Above each of four impellers in an upright pump, water leaves the rim spinning clockwise, seen from above. This part turns it inward to the next impeller's inlet or, at the top, the outlet. Heights run from the ledge that supports it.

- Casing: 103 mm bore below the ledge, 106 mm above. A round notch in the ledge, 6 mm in diameter and 2.5 mm deep, is centred at radius 49.95 mm.
- Impeller below: 92 mm across, reaching up to −2.7 mm. Its hub passes through the middle: 20 mm across up to −1 mm, narrowing to 18.8 mm at the ledge and above, where the seal ring surrounds it.
- Next casing's floor: underside at 10 mm, with a 42 mm inlet.
- A floating seal ring, 26 mm outside and 19 mm in bore, needs a flat seat at 1 mm.
- Load: up to 0.13 MPa downward; 1.5 N·m of twist from the water.
- Flow 45 L/min of tap water, deionised water or 15% glycol.
- Make 8,000 a year.

Water has to climb past the guide before it can turn inward, so the disc is only 92 mm across and leaves a 5.5 mm ring open inside the casing. Seven curved vanes stand on it. They follow the clockwise spin inward and end at the next inlet's edge.

Each vane runs on beyond the disc to a 5 mm nose. The noses centre the guide in the 106 mm bore and carry it on the ledge. One nose is 2 mm longer and drops into the notch; against 1.5 N·m at 50 mm radius it holds 30 N. The other six share about 0.13 × 6,300 = 820 N.

The vanes stop at 9.8 mm, 0.2 mm under the next floor, so the guide cannot hold the casing joint open.

A raised land, 28 mm across and 1 mm high, is turned flat for the seal ring. The 21 mm bore clears the hub by 0.5 mm all round.

Investment casting in 304 forms the vanes directly and resists the liquids. It holds only about ±0.5 mm over the noses, which have 0.3 mm of play in the 106 mm bore. So the casting is set down on its six short noses and turned to 105.7 mm over the noses and 9.8 mm at the vanes' tops, with the land and the bore in the same setting.

The part in CadQuery (millimetres):

```python
"""Return guide. Leads the water from one impeller's rim to the next one's eye; the stage's pressure holds it down on the ledge, and one longer nose keeps it from turning. The ledge is at z = 10."""

from math import cos, radians, sin
import cadquery as cq

STAGE_D = 120
STAGE_H = 24
REGISTER_D = 106
SPIGOT = 4
VANE_ROOT = 0.6
DISC_T = 2
LEDGE = 10
GUIDE_PLAY = 0.2
IMPELLER_D = 92
EYE_D = 42
SLEEVE_D = 20
RING_LAND = (28, 1)


def polar(radius, angle, z=0):
    return cq.Vector(radius * cos(radians(angle)), radius * sin(radians(angle)), z)


def vanes(count, points, span):
    """Curved vanes 2 thick, each an arc through three points (radius, angle)."""
    start, middle, end = [polar(*point) for point in points]
    arc = cq.Edge.makeThreePointArc(start, middle, end)
    center = arc.arcCenter()

    def side(point, distance):
        return point + (point - center).normalized() * distance

    first = side(start, 1)
    vane = (
        cq.Workplane("XY", origin=(0, 0, span[0]))
        .moveTo(first.x, first.y)
        .threePointArc(side(middle, 1), side(end, 1))
        .threePointArc(end + arc.tangentAt(1), side(end, -1))
        .threePointArc(side(middle, -1), side(start, -1))
        .threePointArc(start - arc.tangentAt(0), first)
        .close()
        .extrude(span[1] - span[0])
    )
    ring = vane
    for i in range(1, count):
        ring = ring.union(vane.rotate((0, 0, 0), (0, 0, 1), i * 360 / count))
    return ring


nose, span = REGISTER_D / 2 - 2.65, (LEDGE, STAGE_H - SPIGOT - GUIDE_PLAY)
curve = [(nose, 0), (37, -30), (EYE_D / 2 + 1, -47)]
guide_vanes = vanes(7, curve, span)

# The disc, with the vanes' roots rounded, trimmed to the impeller's diameter
part = (
    cq.Workplane("XY", origin=(0, 0, LEDGE - DISC_T))
    .circle(STAGE_D / 2)
    .extrude(DISC_T)
    .union(guide_vanes)
)
part = (
    part.edges()
    .filter(lambda e: abs(e.Center().z - LEDGE) < 0.01 and not e.IsClosed())
    .fillet(VANE_ROOT)
)
part = part.intersect(cq.Workplane("XY").circle(IMPELLER_D / 2).extrude(STAGE_H))

# The vanes run on past the disc to their noses
part = part.union(guide_vanes)
noses = (
    cq.Workplane("XY", origin=(0, 0, span[0]))
    .polarArray(nose, 0, 360, 7)
    .circle(5 / 2)
    .extrude(span[1] - span[0])
)
part = part.union(noses)

# One longer nose
part = part.union(
    cq.Workplane("XY", origin=(nose, 0, LEDGE - DISC_T)).circle(5 / 2).extrude(DISC_T)
)

# The seal ring's land, and the bore round the impeller's hub
part = part.union(
    cq.Workplane("XY", origin=(0, 0, LEDGE)).circle(RING_LAND[0] / 2).extrude(RING_LAND[1])
)
part = part.cut(cq.Workplane("XY").circle((SLEEVE_D + 1) / 2).extrude(STAGE_H))

result = part
```
